Two of these hand levers turn the clamping shaft of a sheet folding machine, and 4,000 are needed a year for use outdoors. Each plugs over two upright stubs, 15.7 mm in diameter, 50 mm long and 615 mm apart, whose roots are 8 mm above the shaft's axis, and is held by an M6 bolt through each stub 20 mm above its root, in line with the shaft. A pull of at most 125 N has to give 35 N m, with jerks to 140 N, and when the lever is laid back level its own weight must hold the clamp open with at least 4.5 N m about the shaft.

A pull of 125 N needs at least 280 mm of lever. The top of this hoop is 328 mm from the axis, so 107 N is enough.

Weight, not strength, sets the wall. In steel tube 26 x 5 the hoop weighs about 2.6 kg, with its centre some 0.2 m from the shaft, which gives 5 N m when laid back. A 2 mm wall would give only 2.3 N m, and the clamp would drop. A jerk of 140 N stresses the legs by only about 16 MPa, so mild steel will do. The tube's 16 mm bore also fits straight over the stubs, with 0.3 mm of play.

One tube bent in three places makes both legs and the grip, with no welds. The legs run straight for 104 mm, then bend inwards to a slope of 30 degrees and meet in the middle. All three bends have the same 90 mm radius, so one bending tool makes them. Holes of 6.4 mm go through both ends, and the hoop is zinc-plated.

The model, in FreeCAD:

```python
"""Hoop. The lever of the clamping shaft; laid back past the point of balance, the two outweigh the clamp and keep it open on its stops.

z = 0 lies at the roots of the stubs, 8 mm above the shaft's axis.
"""

import math
import FreeCAD as App
import Part
from FreeCAD import Vector

STUB_PIN_AT, PIN_HOLE = 20, 6.4
HOOP_SPAN = 615
HOOP_D, HOOP_WALL = 26, 5
HOOP_BORE = HOOP_D - 2 * HOOP_WALL
HOOP_SHOULDER, HOOP_SLOPE, HOOP_BEND = 156, 30, 90
RIGHT = Vector(1, 0, 0)

HOOP_APEX = Vector(0, 0, HOOP_SHOULDER + HOOP_SPAN / 2 * math.tan(math.radians(HOOP_SLOPE)))


def bent_tube(points, d, bore):
    edges = []
    start = points[0]
    for before, corner, after in zip(points, points[1:], points[2:]):
        back = (before - corner).normalize()
        ahead = (after - corner).normalize()
        half = back.getAngle(ahead) / 2
        reach = HOOP_BEND / math.tan(half)
        bend_start = corner + back * reach
        bend_end = corner + ahead * reach
        bend_middle = corner + (back + ahead).normalize() * (HOOP_BEND / math.sin(half) - HOOP_BEND)
        edges.append(Part.LineSegment(start, bend_start).toShape())
        edges.append(Part.Arc(bend_start, bend_middle, bend_end).toShape())
        start = bend_end
    edges.append(Part.LineSegment(start, points[-1]).toShape())
    line = Part.Wire(edges)

    def rod(diameter):
        profile = Part.Wire(Part.makeCircle(diameter / 2, points[0], points[1] - points[0]))
        return line.makePipeShell([profile], True, False)

    return rod(d).cut(rod(bore))


x = HOOP_SPAN / 2
hoop = bent_tube(
    [Vector(-x, 0, 0), Vector(-x, 0, HOOP_SHOULDER), HOOP_APEX, Vector(x, 0, HOOP_SHOULDER), Vector(x, 0, 0)],
    HOOP_D,
    HOOP_BORE,
)
hoop = hoop.cut(Part.makeCylinder(PIN_HOLE / 2, HOOP_SPAN + 2 * HOOP_D, Vector(-x - HOOP_D, 0, STUB_PIN_AT), RIGHT))

result = hoop
Part.show(result)
```
